The last pinion of a servo's gear train turns on a fixed 1.24 mm hardened pin and drives the output wheel at 2.33:1, passing 0.20 N·m when the servo stalls. That wheel has 21 teeth of module 0.5, 25° pressure angle and −0.54 profile shift, 7.35 mm away. Heights count from the gear below, on which the pinion stands: its own brass driving wheel, 2.0 mm thick, is to be fixed at 0 to 2.0 mm, the output wheel spans 2.4 to 5.3 mm, and a brass stop lies at 5.3 mm; the pinion needs 0.2 mm of end play. Play here shows directly at the output, and teeth can't be cut right beside a larger wheel. 200,000 a year, greased.

This pinion carries the largest tooth load: 0.20 N·m at its 2.2 mm pitch radius is about 90 N, friction in the mesh included, on 2.7 mm of shared face. It is cut from tempered 42CrMo4 bar, which needs no heat treatment after the teeth are made.

Nine teeth against 21 give the ratio. With a shift of +0.25 the pinion is 5.72 mm across, and 1.1 mm of steel remains between roots and bore.

A one-piece gear would leave the hob no way out beside the driving wheel. The pinion is hobbed right through on its own, with the lowest 2.0 mm turned down to 4.6 mm. The shortened teeth there press into a matching socket in the wheel, which rests against the step.

Its length of 5.1 mm leaves the 0.2 mm of end play. To limit lost motion, the bore has only 0.01 mm of play on the pin, and the teeth are thinned by just 0.005 mm.

The model, in CadQuery:

```python
"""Third pinion."""

import math
import cadquery as cq

WALL, PLATE = 1.05, 0.9  # outer walls; deck and hood
BASE = 0.3
LEAD_IN = 0.3
LAST_MODULE = 0.5
PRESSURE_ANGLE = 25.0
CLOSE_CUT = 0.005
LAST_PINION = (LAST_MODULE, 9, 0.25, 5.72, CLOSE_CUT)  # module, teeth, shift, outside, thinning
FACE_3 = 2.0
OUTPUT_FACE = 2.9
CUP_WEB = 0.5
LAST_STUB = 4.6
TOOTH_CHAMFER = 0.1
GEAR_BORE = 1.25
BORE_CHAMFER = 0.15
GEAR_GAP = 0.25
OUTPUT_GAP = 0.4
STACK_FLOAT = 0.2  # end play of this gear and the gear below together, between their brass stops
MOTOR_LONG = 15.0
MOTOR_BOSS_HIGH = 0.6
MOTOR_PINION_LONG = 1.3
PINION_SHIM = 0.1
SHAFT_ROOM = 0.35  # over the motor's own pinion, for the end play of the motor's rotor
BOARD_THICK = 0.8
SOLDER_ROOM = 1.0
POCKET_DEEP = 0.55
FLOOR = BASE + WALL
BOARD_Z = FLOOR - POCKET_DEEP + SOLDER_ROOM
DECK_UNDER = BOARD_Z + BOARD_THICK + MOTOR_LONG
THRUST_HIGH = 0.1
MOTOR_PINION_Z = DECK_UNDER + MOTOR_BOSS_HIGH + PINION_SHIM
HOOD_UNDER = MOTOR_PINION_Z + MOTOR_PINION_LONG + SHAFT_ROOM
GEAR_2_Z = HOOD_UNDER + PLATE + THRUST_HIGH
GEAR_3_Z = GEAR_2_Z + CUP_WEB + GEAR_GAP
OUTPUT_Z = GEAR_3_Z + FACE_3 + OUTPUT_GAP
OUTPUT_TOP = OUTPUT_Z + OUTPUT_FACE
GEAR_3_TOP = OUTPUT_TOP - STACK_FLOAT


def polar(r, angle):
    return r * math.cos(angle), r * math.sin(angle)


def tooth_form(gear):
    """The root and base radii of an involute gear, and half the angle of a tooth as a function of the radius."""
    module, teeth, shift, _, thinning = gear
    alpha = math.radians(PRESSURE_ANGLE)
    base = module * teeth / 2 * math.cos(alpha)
    at_base = (math.pi / 2 + 2 * shift * math.tan(alpha) - thinning / module) / teeth + math.tan(alpha) - alpha

    def half(r):
        roll = math.acos(min(base / r, 1))
        return at_base - math.tan(roll) + roll

    return module * (teeth / 2 + shift - 1.25), base, half


def tooth_gap(gear, long):
    """The gap of an involute spur gear next to the tooth on +x; its root lies inside the base circle."""
    _, teeth, _, outside, _ = gear
    root, base, half = tooth_form(gear)
    past, pitch = outside / 2 + 0.02, 2 * math.pi / teeth
    radii = [base + (past - base) * f for f in (0, 0.15, 0.4, 0.7, 1)]
    near = [polar(r, half(r)) for r in radii]
    far = [polar(r, pitch - half(r)) for r in reversed(radii)]
    return (
        cq.Workplane("XY")
        .moveTo(*polar(root, half(root)))
        .lineTo(*near[0])
        .spline(near[1:], includeCurrent=True)
        .threePointArc(polar(past, pitch / 2), far[0])
        .spline(far[1:], includeCurrent=True)
        .lineTo(*polar(root, pitch - half(root)))
        .threePointArc(polar(root, pitch / 2), polar(root, half(root)))
        .close()
        .extrude(long)
    )


def pinion_profile(gear, long, stub_d, seat):
    """Radius and height round a pinion's blank, from the end that enters its wheel."""
    _, _, _, outside, _ = gear
    r, stub = outside / 2, stub_d / 2
    return [(stub - LEAD_IN, 0), (stub, LEAD_IN), (stub, seat), (r, seat), (r, long - TOOTH_CHAMFER), (r - TOOTH_CHAMFER, long)]


def turned(profile, bore, lead):
    """A blank turned round Z, its bore chamfered at both ends."""
    r, bottom, top = bore / 2, profile[0][1], profile[-1][1]
    bored = [(r + lead, top), (r, top - lead), (r, bottom + lead), (r + lead, bottom)]
    return cq.Workplane("XZ").polyline(profile + bored).close().revolve(360, (0, 0), (0, 1))


PINION_3_PROFILE = pinion_profile(LAST_PINION, GEAR_3_TOP - GEAR_3_Z, LAST_STUB, FACE_3)

part = turned(PINION_3_PROFILE, GEAR_BORE, BORE_CHAMFER)
gap = tooth_gap(LAST_PINION, PINION_3_PROFILE[-1][1])
teeth = LAST_PINION[1]
for i in range(teeth):
    part = part.cut(gap.rotate((0, 0, 0), (0, 0, 1), i * 360 / teeth))

result = part
```
